Chillers in narrow aisles are serviced in place, so one person must be able to take off this left skin of the cabinet. 400 a year.

Distances run from the cabinet's rear face, the floor, and inward from the panel's outer face.

- The front panels begin at 1,050 and the roof's edge at height 1,059. The deck's top edge, at height 135, must be covered.
- Four separate ribs with hooks lie on the inner face, at heights 185 and 925. They leave the posts when the panel slides 15 rearward.
- Rear posts: M4 screws from behind, 16.2 in, at heights 160, 580, 1,005. On the same line, at 300 and 860, sit other screws with washers 8 across.
- A filler flange begins 25.5 in on the rear wall.
- A recessed handle, body 99.5 x 24.5, is centred at 525, height 762. Its barbs catch 1.51 behind the outer face.
- Indoor air at 50 % humidity.

One person lifts this panel off, so weight decides the sheet. At 1.21 thick, 1,049 x 936 of steel weighs about 9.3 kg; 2.28 sheet would make it nearly 18. The separate ribs stiffen the thin face. DC01 is laser-cut, folded once and powder-coated against rust.

- The rear edge is folded in by 24, which stops 1.5 short of the filler flange. It takes the three M4 screws, so all screws are reached from behind and the hooks hold the front.
- Two 10 holes on the same line let the 8 washers of the other screws through, so the flange lies flat.
- The front and top edges stay 0.6 from the neighbouring panels. The lower edge, at height 122, laps the deck by 13.
- The handle's opening is 100 x 25, a quarter millimetre wider than its body on each side. With a coat of 0.07 on both faces the wall is 1.35, so the barbs at 1.51 snap behind it.

CAD program (build123d, mm):

```python
"""Left panel. Its outer face lies on y = 0; the rear flange wraps the rear panel.
x counts from the middle of the cabinet's length, so its rear face lies on x = -540; z = 0 is the floor."""

from build123d import *

X, Y, Z = Vector(1, 0, 0), Vector(0, 1, 0), Vector(0, 0, 1)
CUT, UPRIGHT = Mode.SUBTRACT, (Align.CENTER, Align.CENTER, Align.MIN)
T_SKIN = 1.21
CLEAR = {3: 3.4, 4: 4.5, 5: 5.5, 6: 6.6, 8: 9}
LENGTH = 1080
HEIGHT = 1075
REAR = -LENGTH / 2
SEAM = 0.6
SEAM_X = 510
ROOF_EDGE, SKIRT_Z = HEIGHT - 16, 122
MIDDLE = (REAR + SEAM_X) / 2
HANDLE_Z = 762
HANDLE_HOLE = (100, 25)
TIE_IN = 15
WALL_SCREW_Z = (300, 860)
SIDE_SCREW_Z = (160, 580, 1005)


def at(point, way=Z, across=None):
    """A place whose z runs along way and whose x runs along across."""
    way = Vector(way)
    return Plane(Vector(point), across or (Y if abs(way.X) > 0.5 and not way.Y else X if not way.X else Z), way).location


def block(xs, ys, zs, mode=Mode.ADD):
    """A box between three pairs of coordinates."""
    with Locations((sum(xs) / 2, sum(ys) / 2, sum(zs) / 2)):
        Box(*(abs(b - a) for a, b in (xs, ys, zs)), mode=mode)


def rods(d, starts, way, length, mode=Mode.ADD):
    """Cylinders that run from each start along way."""
    with Locations(*(at(start, way) for start in starts)):
        Cylinder(d / 2, length, align=UPRIGHT, mode=mode)


def holes(d, starts, way, depth):
    rods(d, starts, way, depth, CUT)


def folded(box, t, web, flanges):
    """Sheet that lines a box: the web on one face ("+Z"), and flanges {face: depth} bent from it. Corners close to 0.2 over a relief."""
    def face(name):
        return "XYZ".index(name[1]), int(name[0] + "1")

    axes, (w, outward) = (X, Y, Z), face(web)
    skin = box[w][outward > 0]
    flat = [[lo + 2 * t * ("-" + a in flanges), hi - 2 * t * ("+" + a in flanges)] for a, (lo, hi) in zip("XYZ", box)]
    flat[w] = [skin, skin - outward * t]
    block(*flat)
    for name, depth in flanges.items():
        f, side = face(name)
        e = 3 - w - f
        centre = axes[w] * (skin - outward * 2 * t) + axes[f] * flat[f][side > 0] + axes[e] * flat[e][0]
        with BuildSketch(Plane(centre, axes[f] * side, (axes[f] * side).cross(axes[w] * outward))) as bend:
            Circle(2 * t)
            Circle(t, mode=CUT)
            Rectangle(2 * t, 2 * t, align=Align.MIN, mode=Mode.INTERSECT)
        extrude(bend.sketch, flat[e][1] - flat[e][0], dir=axes[e])
        leg = [None] * 3
        leg[w] = (skin - outward * 2 * t, skin - outward * depth)
        leg[f] = (box[f][side > 0], box[f][side > 0] - side * t)
        leg[e] = (flat[e][0] - (t - 0.2) * ("-" + "XYZ"[e] in flanges), flat[e][1] + (t - 0.2) * ("+" + "XYZ"[e] in flanges))
        block(*leg)


side = -1

screw_in = T_SKIN + TIE_IN
with BuildPart() as panel:
    folded(((REAR, SEAM_X - SEAM), (0, 24), (SKIRT_Z, ROOF_EDGE - SEAM)), T_SKIN, "-Y", {"-X": 24})
    with BuildSketch(Plane.XZ), Locations((MIDDLE, HANDLE_Z)):
        Rectangle(*HANDLE_HOLE)
    extrude(amount=-T_SKIN, mode=CUT)
    holes(CLEAR[4], [(REAR, screw_in, z) for z in SIDE_SCREW_Z], X, T_SKIN)
    holes(10, [(REAR, screw_in, z) for z in WALL_SCREW_Z], X, T_SKIN)
    if side > 0:
        mirror(about=Plane.XZ, mode=Mode.REPLACE)

result = panel.part
```
